Pupils solder this board themselves. It reverses a 3 V motor in a hand controller, and the motor draws 0.55 A at most.

Datum: the board's centre, x along the controller.
- It bolts behind a plate 35 mm wide that ends at x +10. The bolts are M2.5, at x −2, y ±14.3. The plate's window runs from x −11.5 to +7.5 and y ±11.25.
- Two changeover switches stand in the window, centred at y ±7.6. Each has three 1 mm pins in line along x, 5.08 mm apart.
- A lamp with two 0.5 mm square legs, 2.54 mm apart, stands between the switches.
- Two cell wires, 1.1 mm thick, come round the left edge, which must leave them 2 mm of window.
- The motor's two cores are 1.3 mm over the insulation, 0.25 mm² inside. They leave at the front and will be tugged.

No switch position may short the cells. 3,000 a year.

For a first soldering job I want few joints, well spaced, all on one side. The board is 1.6 mm FR4 with copper on the back only, etched and drilled. It measures 18 x 34 mm, so its left edge is at x −9 and leaves 2.5 mm of window for the cell wires.

Each switch's common contact feeds one motor core. Its resting contact goes to minus and its pressed contact to plus. The motor is shorted with neither or both pressed, and the cells never are.

The holes are 1.3 mm for the switch pins, 0.9 mm for the lamp and 0.85 mm for the wires' bare ends. The bolts get 2.7 mm. The lamp needs a series resistor, which has its own two 0.9 mm holes, at x −3.3 and +1.8, y +1.7. They suit a 1/8 W resistor lying flat. The lamp takes 2 V of the 3 V, so 56 Ω gives it 18 mA.

Each motor core also has a 1.5 mm relief hole, 7.8 mm from its pad. The core comes in from the front through this hole, loops behind the board and ends in its pad. A tug then pulls on the loop before it reaches the solder. But the core slides freely in the hole, and the half-circle loop is 12.3 mm long, so alone it would lie flat after 4.5 mm and the solder would take the pull. Each core is therefore knotted behind the board, close to its relief hole, before it is soldered. The knot can't pass the 1.5 mm hole, so it takes the pull instead.

The model, in FreeCAD:

```python
"""Switch board."""

import FreeCAD as App
import Part
from FreeCAD import Vector

WINDOW_X = 76
BOLT_Y, BOLT_HOLE_D = 14.3, 2.7
BOARD_X, BOARD_L, BOARD_W, BOARD_T = 78, 18, 34, 1.6
BOARD_BOLT_X = WINDOW_X - BOARD_X
SWITCH_Y = 7.6
SWITCH_PITCH = 5.08
SWITCH_HOLE_D = 1.3
LED_AT = (-0.5, -1.5)
LED_PITCH = 2.54
LED_HOLE_D = 0.9
RESISTOR_AT, RESISTOR_PITCH = (-0.75, 1.7), 5.1  # the lamp's series resistor, in holes like the lamp's
LEAD_XS, RELIEF_Y = (2.4, 5.8), 3.8
RELIEF_D, RELIEF_R = 1.5, 3.9  # each core passes through the board, is knotted behind it and loops back to its pad
RELIEF_HOLES = [(x, RELIEF_Y) for x in LEAD_XS]
MOTOR_PADS = [(x, RELIEF_Y - 2 * RELIEF_R) for x in LEAD_XS]
CELL_PADS = [(-5.8, 2.5), (-5.8, -2.5)]
WIRE_HOLE_D = 0.85


def holes(points, diameter):
    return [Part.makeCylinder(diameter / 2, BOARD_T + 2, Vector(x, y, -1)) for x, y in points]


def pair(center, pitch):
    x, y = center
    return [(x - pitch / 2, y), (x + pitch / 2, y)]


board = Part.makeBox(BOARD_L, BOARD_W, BOARD_T, Vector(-BOARD_L / 2, -BOARD_W / 2, 0))

cutters = holes([(BOARD_BOLT_X, BOLT_Y), (BOARD_BOLT_X, -BOLT_Y)], BOLT_HOLE_D)
cutters += holes(
    [(x, y) for x in (-SWITCH_PITCH, 0, SWITCH_PITCH) for y in (-SWITCH_Y, SWITCH_Y)],
    SWITCH_HOLE_D,
)
cutters += holes(pair(LED_AT, LED_PITCH), LED_HOLE_D)
cutters += holes(pair(RESISTOR_AT, RESISTOR_PITCH), LED_HOLE_D)
cutters += holes(MOTOR_PADS + CELL_PADS, WIRE_HOLE_D)
cutters += holes(RELIEF_HOLES, RELIEF_D)

result = board.cut(Part.makeCompound(cutters))
Part.show(result)
```
